Two people lift a 55 kg greenhouse robot by a tube handle at each end, and each handle needs two end posts, 80 a year in all. A post stands on a flat metal top (z 0) over an M6 screw that comes up from below, passes a deck opening of 26 x 30 mm between z 2 and 4, and holds an 18 mm aluminium tube whose axis lies 47 mm up and runs level to the other post, 212 mm away. It is gripped with wet gloves in damp air up to 40 °C.

Lifting puts 55 x 9.81 / 2 = 270 N on one handle. Taken as a beam built in at both ends, the tube bends each post with 270 x 212 / 8 = 7.2 N m. On a core of 24 x 21 mm that is about 4 MPa, which PA12 carries easily.

At 80 a year I print the post in nylon powder, which needs no mould and doesn't corrode. The foot is 24 x 28, so it drops through the deck's opening with 1 mm all round. An arm reaches toward the other post, to 28 mm from the screw's axis, with a socket 18.3 wide and 16 deep for gluing the tube. The outer shoulder is rounded by 18 and the side edges by 5, for the hand.

A hole in the base takes a metal M6 insert, because a thread in nylon would wear. The hole is 8 mm wide, as a usual heat-set M6 insert needs; a hole of 7 mm would be 1 mm too small, and an insert made to fit it would have only 0.5 mm of metal round its thread. Prying over the foot's edge, 14 mm away, can pull on it with 7,200 / 14 + 135 = 650 N, which is to be tested. The outer face has a recess 12 wide and 7 deep; it starts 10 above the base and leaves 3 mm of wall beside the insert's hole.

The model, in CadQuery:

```python
"""Handle post. Stands on z = 0; the tube comes from +y."""

import cadquery as cq

TUB_TOP = 256
HANDLE_BAR_Z = 303
HANDLE_BAR_D = 18
POST_X, POST_Y, POST_REACH, POST_SOCKET = 24, 28, 28, 16
POST_RECESS_W, POST_RECESS_DEPTH, POST_RECESS_Z = 12, 7, 10  # in its outer face

bar = HANDLE_BAR_Z - TUB_TOP
top, under, half = bar + POST_X / 2, bar - POST_X / 2, POST_Y / 2

part = (
    cq.Workplane("YZ")
    .moveTo(-half, 0)
    .lineTo(half, 0)
    .lineTo(half, under - 6)
    .tangentArcPoint((6, 6))
    .lineTo(POST_REACH, under)
    .lineTo(POST_REACH, top)
    .lineTo(-half + 18, top)
    .tangentArcPoint((-18, -18))
    .close()
    .extrude(POST_X / 2, both=True)
)
part = part.faces("<X or >X").edges("not(<Z or >Y)").fillet(5)

side = POST_RECESS_W / 2
recess = (
    cq.Workplane("XZ", origin=(0, -half, 0))
    .polyline([(-side, POST_RECESS_Z), (side, POST_RECESS_Z), (side, top), (-side, top)])
    .close()
    .extrude(-POST_RECESS_DEPTH)
    .edges("|Y")
    .edges("<Z")
    .fillet(3)
)
socket = (
    cq.Workplane("XZ", origin=(0, POST_REACH, bar))
    .circle((HANDLE_BAR_D + 0.3) / 2)
    .extrude(POST_SOCKET)
)
bore = cq.Workplane("XY").circle(8 / 2).extrude(16)  # for a heat-set M6 insert

result = part.cut(recess).cut(socket).cut(bore)
```
